A powered leg holds the wearer's thigh in a cuff: a padded metal shell behind, and two straps across the front. This part lies between those straps and the thigh.

- Straps: 25 mm wide, 66 mm apart from middle to middle. They are to stay fixed to this part when the cuff is opened.
- Strap path over the front: a flat of 42 mm, then a 45° bend, a slant of 16 mm and another 45° bend on each side, with 33 mm of radius at the part's outer face.
- Thighs from 400 to 600 mm round, over clothing.
- Load: up to 540 N, as the straps pull the thigh back.
- The straps' edges must not press into the leg.
- 120 a year.

Two narrow straps would cut in, so a single soft panel spreads them. It is 156 mm high. The straps span 91 mm from edge to edge, which leaves 32 mm of pad above and below them.

Round the front it covers the flat, both bends on each side and 24 mm more along the thigh, a blank about 218 mm long. Seen from the front its inner face is 120 mm wide. Foam carries load past a strap's edge only about as far as it is thick, so each strap presses on a band of some 35 mm and not on the whole height: 540 N over 2 x 35 x 120 mm gives about 64 kPa. The mean over the whole pad, 29 kPa, is not what the leg feels under the straps.

The material is 5 mm foam with a knitted cover on both faces. The straps press on the foam over their own width only: 540 N over 2 x 25 x 120 mm is 90 kPa. The foam must keep at least half its thickness at 90 kPa, as closed-cell neoprene of medium firmness does, or the straps' edges will be felt through it. The knit holds the stitches that fix the straps, and the foam is thin enough to follow the bends by itself. It is therefore cut flat, with 10 mm corners, and takes its curve when the cuff is closed.

The model, in FreeCAD:

```python
"""Thigh front pad."""

import math
import FreeCAD as App
import Part
from FreeCAD import Vector

THIGH_CUFF = (36, 42, 16, 70, 112, 66)
FRONT_PAD_H = 156
SHELL_T, SEWN_T = 3, 5


def turn(point, angle):
    c, s = math.cos(math.radians(angle)), math.sin(math.radians(angle))
    return Vector(point[0] * c - point[1] * s, 0, point[0] * s + point[1] * c)


def strip_stations(middle, runs):
    """Point on the underside and heading at the start, middle and end of each bend, and at the end of its flat."""
    p, heading, stations = Vector(middle / 2, 0, 0), 0, []
    for radius, angle, flat in runs:
        centre = p + turn((0, radius), heading)
        bend = [(centre - turn((0, radius), heading + angle * f), heading + angle * f) for f in (0, 0.5, 1)]
        heading += angle
        p = bend[2][0] + turn((flat, 0), heading)
        stations.append([*bend, (p, heading)])
    return stations


def strip_side(thickness, width, corner, middle, runs):
    stations, faces = strip_stations(middle, runs), []
    face_at = lambda station, t: station[0] + turn((0, t), station[1])
    for t in (0, thickness):
        edges = [Part.makeLine(Vector(0, 0, t), Vector(middle / 2, 0, t))]
        for run in stations:
            a, b, c, d = [face_at(s, t) for s in run]
            edges += [Part.Arc(a, b, c).toShape(), Part.makeLine(c, d)]
        faces.append(edges)
    under, outer = faces
    last = stations[-1][-1]
    end = Part.makeLine(face_at(last, 0), face_at(last, thickness))
    start = Part.makeLine(Vector(0, 0, thickness), Vector(0, 0, 0))
    tip = face_at(last, thickness / 2)

    profile = Part.Face(Part.Wire([*under, end, *reversed(outer), start]))
    profile.translate(Vector(0, -width / 2, 0))
    side = profile.extrude(Vector(0, width, 0))
    corners = [e for e in side.Edges
               if math.hypot(e.CenterOfMass.x - tip.x, e.CenterOfMass.z - tip.z) < 1e-3]
    return side.makeFillet(corner, corners)


def strip(thickness, width, corner, middle, runs):
    """A strip that lies on XY in its middle and is rolled up at its sides."""
    side = strip_side(thickness, width, corner, middle, runs)
    return side.fuse(side.mirror(Vector(0, 0, 0), Vector(1, 0, 0))).removeSplitter()


r, back, slant = THIGH_CUFF[:3]
pad_r = r - SHELL_T

result = strip(SEWN_T, FRONT_PAD_H, 10, back, [(pad_r, 45, slant), (pad_r, 45, 24)])
Part.show(result)
```
